On top of a satellite-guided mower sits a round antenna head. Design its lid. Radio signals pass through it, rain runs off it, and three status lamps show through it.

Use the head's axis and heights above the ground. The head's lower part ends in a flange 3 mm thick, with its top at z = 279.5 and an outer radius of 83.4. An O-ring of 2 mm cord lies on that face at radius 72, between two low walls 2.7 mm apart. Six 2.9 mm screws come up through the flange at radius 79, the first at 30° from the x axis. The antenna, 62 mm across, reaches z = 286.6. Light guides of 3 mm end at z = 296, at x, y = (58, ±18) and (61, 0). Nothing may stand above z = 330. Sun, hail and hose water. 20,000 a year.

Metal would blind the antenna, so the cap is a plain ASA moulding with an even 3 mm wall, in white to stay cooler in the sun.

It is a shallow dome of 87 mm radius that rises 16 mm to z = 304. Water runs off, and about 13 mm of air stays over the antenna. The height also follows from the lamps: at their radius the dome's surface is at z = 296, so the light guides end flush in their bosses. Their holes pass through the dome inside the seal and are 0.15 mm wider than the guides, so each guide is glued in all round to keep water out.

A ring inside, 1.8 mm wide at its tip, enters between the flange's walls and stops at z = 281. It squeezes the O-ring from 2 to 1.5 mm. Six bosses meet the flange at z = 279.5 and set that squeeze; the screws are outside the seal, so their holes can't leak.

The rim hangs down to z = 274.5, 2 mm below the flange, so that water drips off instead of creeping in. The mould parts there, and the dome has no scar.

CAD program (build123d, mm):

```python
"""Antenna cap."""

import copy
import math
from build123d import *

CUT = Mode.SUBTRACT
ASIDE = Mode.PRIVATE


def circle_of(radius, count, first=0, x=0, y=0):
    return [(x + radius * math.cos(a), y + radius * math.sin(a)) for a in (math.radians(first + 360 * k / count) for k in range(count))]


def lean(depth, degrees=1.0):
    """What draft takes off a side over that depth."""
    return depth * math.tan(math.radians(degrees))


THIN = 3.0
SMALL_PILOT = 2.3
SMALL_BOSS = 6.0
GLUE_PLAY = 0.15
CAP_R = 87
CAP_LOW = 274.5
CAP_KNEE = 288
CAP_TOP = 304
NECK_MOUTH = 72
NECK_TOP = 279.5
LAMPS, LAMP_D = [(58, -18), (61, 0), (58, 18)], 3
CAP_SCREWS = circle_of(79, 6, 30)


def outline(corners, inset=0.0):
    """A sketch through corners, rounded where they give a radius, with every side moved in by inset."""
    spots = [Vector(c[0], c[1]) for c in corners]
    ways = [(b - a).normalized() for a, b in zip(spots, spots[1:] + spots[:1])]
    hand = math.copysign(1, sum(a.cross(b).Z for a, b in zip(spots, spots[1:] + spots[:1])))
    bends = []
    for k, spot in enumerate(spots):
        a, b = ways[k - 1], ways[k]
        turn = math.atan2(a.cross(b).Z, a.dot(b)) * hand
        spot += Vector(-a.Y - b.Y, a.X + b.X) * (hand * inset / (1 + a.dot(b)))
        if len(corners[k]) > 2 and corners[k][2]:
            radius = max(corners[k][2] - math.copysign(1, turn) * inset, 0.4)
            reach = radius * math.tan(abs(turn) / 2)
            bends.append((spot - a * reach, spot + (b - a).normalized() * (radius / math.cos(turn / 2) - radius), spot + b * reach))
        else:
            bends.append((spot,))
    edges = []
    for bend, following in zip(bends, bends[1:] + bends[:1]):
        if len(bend) == 3:
            edges.append(Edge.make_three_point_arc(*bend))
        edges.append(Edge.make_line(bend[-1], following[0]))
    return Face(Wire(edges))


def pegs(spots, *steps, on=Plane.XY):
    """A round post, or the room of a hole, at each spot, through steps of (height, diameter)."""
    section = Plane.XZ * outline([(0, steps[0][0]), *((d / 2, z) for z, d in steps), (0, steps[-1][0])])
    return [on.location * Pos(*spot) * Solid.revolve(copy.deepcopy(section), 360, Axis.Z) for spot in spots]


def tapers(spots, d, tip, root, degrees=0.6, on=Plane.XY):
    """Posts of diameter d at the tip, with draft toward the root."""
    return pegs(spots, (tip, d), (root, d + 2 * lean(abs(root - tip), degrees)), on=on)


def pilots(spots, d, mouth, floor, on=Plane.XY):
    """Cored holes for thread-forming screws, with a lead-in."""
    way = math.copysign(1, floor - mouth)
    return pegs(spots, (mouth - way * 0.1, d + 1), (mouth + way * 0.5, d), (floor, d - min(lean(abs(floor - mouth), 1.1), 0.2 * d)), on=on)


def within(solids, body):
    """What of each solid lies inside body."""
    return [part for solid in solids for part in (solid & body).solids()]


def cap_section(inset=0.0):
    """Half section of the antenna cap's dome."""
    rise = CAP_TOP - CAP_KNEE
    sphere = (CAP_R ** 2 + rise ** 2) / (2 * rise)
    r = CAP_R - inset
    at = lambda x: (x, CAP_TOP - sphere + math.sqrt((sphere - inset) ** 2 - x * x))
    with BuildSketch(Plane.XZ) as section:
        with BuildLine():
            ThreePointArc(at(0), at(r / 2), at(r - 0.3))
            Polyline(at(r - 0.3), (r, CAP_LOW - inset), (0, CAP_LOW - inset), at(0))
        make_face()
        fillet(section.vertices().filter_by(lambda v: v.X > r - 1).sort_by(Axis.Y)[-1], 4 - inset)
    return section.sketch


with BuildPart() as cap:
    with BuildSketch(Plane.XZ):
        add(Plane.XZ.to_local_coords(cap_section()))
        add(Plane.XZ.to_local_coords(cap_section(THIN)), mode=CUT)
        add(outline([(NECK_MOUTH - 0.9, NECK_TOP + 1.5), (NECK_MOUTH + 0.9, NECK_TOP + 1.5), (NECK_MOUTH + 1.1, CAP_KNEE + 3.5), (NECK_MOUTH - 1.1, CAP_KNEE + 3.5)]))  # presses the O-ring
    revolve(axis=Axis.Z)
    add(within([*tapers(CAP_SCREWS, SMALL_BOSS, NECK_TOP, CAP_TOP), *tapers(LAMPS, LAMP_D + 3, NECK_TOP + 6, CAP_TOP)], revolve(cap_section(1), Axis.Z, mode=ASIDE)))
    add(pilots(CAP_SCREWS, SMALL_PILOT, NECK_TOP, NECK_TOP + 8.5) + pegs(LAMPS, (NECK_TOP, LAMP_D + GLUE_PLAY), (CAP_TOP, LAMP_D + GLUE_PLAY)), mode=CUT)

result = cap.part
```
